- Spins pesticide liquid into even drops under a spraying drone. Drop size is set by speed.
- Datum: the motor's lower face, distances downward on its axis.
- Shaft: 5 mm, with a flat 2 mm from the axis, ending at 15 mm. An M3 thread, 8 mm deep, is in its end.
- A ring-shaped feed cup, 33 mm outside with a 1.4 mm wall, stands on the part and turns with it. Liquid leaves through twelve notches in its foot, onto a floor that must lie at 14.2 mm.
- A fixed steel tube, 4 mm outside, slants into the cup from above and feeds it. Its end lies 6.4 to 9.2 mm down and comes within 7 mm of the axis; nothing that turns may touch it.
- Up to 1.5 L/min, up to 12,000 rpm. The motor gives 0.036 N·m continuously.
- Solvents, fine grit, knocks from crops; it is replaced when worn.
- 600 a year.

The motor limits the diameter. Bringing liquid to rim speed takes flow × radius² × speed: 0.025 kg/s × (0.033 m)² × 1,257 rad/s = 0.034 N·m for a 66 mm disc. At 70 mm it would be 0.038 N·m, more than the motor gives continuously. So 66 mm it is.

The disc is injection moulded in acetal, which resists wear and takes fine detail. Rim speed is 41 m/s, and the stress stays under about 2.4 MPa.

A flat middle of 38 mm carries a shallow seat, 0.4 mm deep, that centres the cup. Outside it the floor rises 3 mm to the rim. There 36 grooves, 1.2 mm wide and 0.4 mm deep, lead the liquid to 36 teeth, so it leaves as separate threads and not as a sheet.

A tall hub fits the shaft's flat, which drives it, and ends 1.5 mm below the motor. An M3 screw from underneath holds it.

The part in CadQuery (millimetres):

```python
"""Atomiser disc. A shallow dish with a groove to each tooth of its rim, keyed to the shaft's flat and screwed to its end. The cup is welded into its seat. z = 0 is the underside of its flat middle, 16 mm below the motor's lower face, and z points up to the motor."""

import math
import cadquery as cq

M3_CLEAR = 3.4
SPIN_SHAFT = 5
SPIN_FLAT = 2
DISC_D, DISC_DROP, DISC_TEETH, DISC_T, DISC_RISE = 66, 16, 36, 1.8, 3
CUP_D = 33
CUP_WALL = 1.4
CUP_SEAT = 0.4
DISC_FLAT, DISC_GROOVE = 19, (1.2, 0.4)  # radius of its flat middle; width and depth of its grooves


r, seat, (wide, deep) = DISC_D / 2, CUP_D / 2 + 0.05, DISC_GROOVE
slope = cq.Plane(origin=(DISC_FLAT, 0, DISC_T), xDir=(0, 1, 0), normal=(r - DISC_FLAT, 0, DISC_RISE))

part = (
    cq.Workplane("XZ")
    .polyline([(0, -1), (4.8, -1), (5.3, 0), (DISC_FLAT, 0), (r, DISC_RISE), (r, DISC_RISE + DISC_T), (DISC_FLAT, DISC_T), (5.6, DISC_T), (4.7, DISC_T + 1), (4.3, DISC_DROP - 1.5), (0, DISC_DROP - 1.5)])
    .close()
    .revolve(360, (0, 0, 0), (0, 1, 0))
)

cup_seat = (
    cq.Workplane("XY", origin=(0, 0, DISC_T - CUP_SEAT))
    .circle(seat)
    .circle(seat - CUP_WALL - 0.1)
    .extrude(CUP_SEAT)
)
part = part.cut(cup_seat)

groove = (
    cq.Workplane(slope)
    .workplane(offset=0.5)
    .polyline([(-wide, deep), (0, -deep), (wide, deep)])
    .close()
    .extrude(r - DISC_FLAT + 1)
    .val()
)
grooves = cq.Workplane("XY").polarArray(0, 0, 360, DISC_TEETH).eachpoint(lambda loc: groove.moved(loc))
part = part.cut(grooves)

notches = (
    cq.Workplane("XY")
    .polarArray(r + 0.4, 180 / DISC_TEETH, 360, DISC_TEETH)
    .polygon(4, 2.6 * math.sqrt(2))
    .extrude(6)
)
part = part.cut(notches)

bore, flat = SPIN_SHAFT / 2 + 0.06, SPIN_FLAT + 0.06
half = math.sqrt(bore**2 - flat**2)
shaft = (
    cq.Workplane("XY", origin=(0, 0, 1))
    .moveTo(flat, half)
    .threePointArc((-bore, 0), (flat, -half))
    .close()
    .extrude(DISC_DROP)
)
part = part.cut(shaft)

mouth, depth = (SPIN_SHAFT + 0.7) / 2, DISC_DROP / 2
lead_in = cq.Solid.makeCone(
    mouth - depth * math.tan(math.radians(1)), mouth, depth, pnt=cq.Vector(0, 0, DISC_DROP - depth)
)
part = part.cut(cq.Workplane(obj=lead_in))

screw = cq.Workplane("XY").circle(M3_CLEAR / 2).extrude(1.5, both=True)
result = part.cut(screw)
```
